Design the sheet that closes the insulated body of an undercounter freezer from below and holds the foam poured onto it, in front of the compressor bay. With the centre line, cabinet front and ground as datum, two base rails carry it at 34 mm high, 202 to 293 mm out on each side; the side walls' inner faces stand at ±297.9 mm, the front sheet's rear face at 0.6 mm, and the back wall's front face at 384.4 mm, from 38 mm high upward. M8 levelling feet rise through it at (±247.5, 18) and 3.5 mm skid screws pass at (±280, 88), while two 4 mm refrigerant pipes leave to the rear with their axes 56 mm high; three loaded levels press on it through the foam with 1,200 N, damp room air reaches its underside, and the yearly number is 2,000.

This is a hidden sheet with damp air below and foam above, so I use galvanised DX51D, 0.8 mm thick, laser-cut and bent. It needs no paint, and it can be spot-welded to the rails and the back wall.

The load is gentle: 1,200 N over 596 × 384 mm is about 5.2 kPa. Between the rails the bonded foam stiffens the sheet.

All four edges turn up 15 mm. They give the foam and the neighbouring walls a face to join, and the rear one overlaps the back wall by 11 mm for the welds. It ends at 49 mm, 5 mm below the refrigerant pipes. The flanges stop short of each other at the corners, so each can be bent by itself.

Two 9 mm holes let the feet's threads rise when they are screwed in. Before foaming, a soft pad 12 mm square and 19 mm high must be taped over each, to keep the foam out of the feet's nuts and leave the threads room. Two 4 mm holes take the front skids' screws, which go in from above before foaming.

The model, in OpenSCAD:

```openscad
// Floor.

$fn = 96;

HALF = 298.5;
SKIN = 0.6;
SKIN_R = 1.2;
LAP = 15;
FLOOR_Z = 34;
FLOOR_T = 0.8;
BAY_Y = 385;
RAIL_X = 247.5;
FOOT_Y = 18;
SKID_X = 280;
SKID_Y = 88;
SIDES = [-1, 1];
INSIDE = HALF - SKIN;

rear = BAY_Y - SKIN;
rim = FLOOR_Z + LAP;
eps = 0.01;

// An upright rectangle with its two lower corners rounded.
module trough(left, right, bottom, top, r) {
    hull() {
        for (x = [left + r, right - r])
            translate([x, bottom + r]) circle(r);
        translate([left, top - 1]) square([right - left, 1]);
    }
}

// A folded section: a floor with a lap turned up at either end.
module fold(left, right, length, t = SKIN, r = SKIN_R) {
    linear_extrude(length)
        difference() {
            trough(left, right, FLOOR_Z, rim, r + t);
            trough(left + t, right - t, FLOOR_Z + t, rim + eps, r);
        }
}

module holes(places, d) {
    for (at = places)
        translate([at[0], at[1], FLOOR_Z - eps])
            cylinder(d = d, h = FLOOR_T + 2 * eps);
}

SKIDS = [for (s = SIDES) [s * SKID_X, SKID_Y]];
FEET = [for (s = SIDES) [s * RAIL_X, FOOT_Y]];

difference() {
    union() {
        // front and rear laps
        translate([2.5 - INSIDE, 0, 0])
            rotate([90, 0, 90])
                fold(SKIN, rear, 2 * (INSIDE - 2.5), FLOOR_T);
        // side laps
        translate([0, rear - 2.5, 0])
            rotate([90, 0, 0])
                fold(-INSIDE, INSIDE, rear - 2.5 - 3, FLOOR_T);
    }
    holes(FEET, 9);
    holes(SKIDS, 4);
}
```
